A self-rolling cat ball needs a rigid lower half that closes it for good and gives its 1.2 mm soft skin a smooth sphere of radius 19.3 mm to lie on. Measured from the ball's centre, the upper half offers a seat of radius 18.1 from Z 0 to Z 2.15 with a 2.0 mm key at +Y, and its ribs reach down inside to Z -1.4 at up to 16.9 in radius; a weight of radius 14.9 turns between Z -8.1 and -2.1, on an arm whose rounded knee reaches 17.0 from the centre and whose root comes down to Z -15.4, round a 5 mm hub that ends on the axis at Z -17.2 and must not bend its shaft when the 40 g ball falls 0.8 m. A hand may squeeze the ball with 110 N, and 200,000 are needed a year.

Nothing here needs an undercut, so this is a plain two-part injection moulding in ABS. It is fed at the pole, where the skin hides the mark.

The wall is 1.3 mm up to Z -6.3, which leaves a cavity of radius 18.0. From there the bore runs nearly straight up to the tongue, and the wall thickens to 2.3 mm at the equator. The weight's nearest corner, at radius 14.9 and Z -8.1, lies 16.96 mm from the centre, so it clears the wall by 1.04 mm. The arm's knee, at 17.0 mm, clears it by 1.0 mm.

A tongue, 2.0 mm high and 18.0 in outer radius, enters the upper half with 0.1 mm for cement. Its bore of 17.0 lets the ribs pass. A 2.3 mm notch takes the key and sets the angle.

To spare the shaft, a cup rises at the pole, with a 5.6 mm bore and a 1.1 mm wall. Its rim, at Z -16.0, stays 0.6 mm below the arm's root. It stands about 0.3 mm clear of the hub, round it and under it. In a drop the hub lands there, on a floor 1.8 mm thick.

The model, in CadQuery:

```python
"""Far half."""

import math
import cadquery as cq

BALL_R = 20.5
DRAFT = 1.0
ROOT_R = 0.4
LEAD_IN = 0.3
SKIN = 1.2
SHELL_R = BALL_R - SKIN
CAVITY_R = 18.0
RIM_BORE_R = 17.0
TONGUE_R = 18.0
TONGUE_H = 2.0
RIM_NOTCH_W = 2.3
CUP_D, CUP_BORE, CUP_Z, CUP_PLAY = 7.8, 5.6, -16.0, 0.3  # takes the blow of hub and shaft in a drop
WEB_Z = -13.6
HUB_L = 3.6


def leg(radius, other):
    """The second coordinate of a point on a circle."""
    return math.sqrt(radius**2 - other**2)


def lean(height, angle=DRAFT):
    return height * math.tan(math.radians(angle))


def meridian(start, end):
    """An arc about the ball's centre."""
    middle = (cq.Vector(*start) + cq.Vector(*end)).normalized() * cq.Vector(*start).Length
    return start, (middle.x, middle.y), end


def corner(x, y):
    return cq.selectors.NearestToPointSelector((x, y, 0))


CUP_FLOOR_Z = WEB_Z - HUB_L - CUP_PLAY


def tongue(play=0.0, end_play=0.0):
    """The outside of the far half's tongue with its lead-in, from the equator up."""
    top_r, top_z = TONGUE_R + play - lean(TONGUE_H), TONGUE_H + end_play
    return [(TONGUE_R + play, 0), (top_r, top_z - LEAD_IN), (top_r - LEAD_IN, top_z)]


bore_r = RIM_BORE_R - lean(7)
cup_foot_r = CUP_D / 2 + lean(2)
cavity_rim = (bore_r, -leg(CAVITY_R, bore_r))
cup_foot = (cup_foot_r, -leg(CAVITY_R, cup_foot_r))

section = cq.Sketch().arc(*meridian((0, -SHELL_R), (SHELL_R, 0)))
for point in [*tongue(), (RIM_BORE_R, TONGUE_H), cavity_rim]:
    section = section.segment(point)
section = section.arc(*meridian(cavity_rim, cup_foot))
for point in [
    (CUP_D / 2, CUP_Z),
    (CUP_BORE / 2 + LEAD_IN, CUP_Z),
    (CUP_BORE / 2, CUP_Z - LEAD_IN),
    (CUP_BORE / 2 - lean(2), CUP_FLOOR_Z),
    (0, CUP_FLOOR_Z),
]:
    section = section.segment(point)
section = (
    section.close()
    .assemble()
    .vertices(corner(*cup_foot) + corner(CUP_BORE / 2, CUP_FLOOR_Z))
    .fillet(ROOT_R)
    .reset()
    .vertices(corner(TONGUE_R, 0))
    .fillet(ROOT_R / 4)
    .reset()
)

half = cq.Workplane("XZ").placeSketch(section).revolve(360, (0, 0, 0), (0, 1, 0))

# Notch for the rim's key
notch = cq.Workplane("XY", origin=(0, TONGUE_R, 0)).box(
    RIM_NOTCH_W, 4, TONGUE_H, centered=(True, True, False)
)

result = half.cut(notch)
```
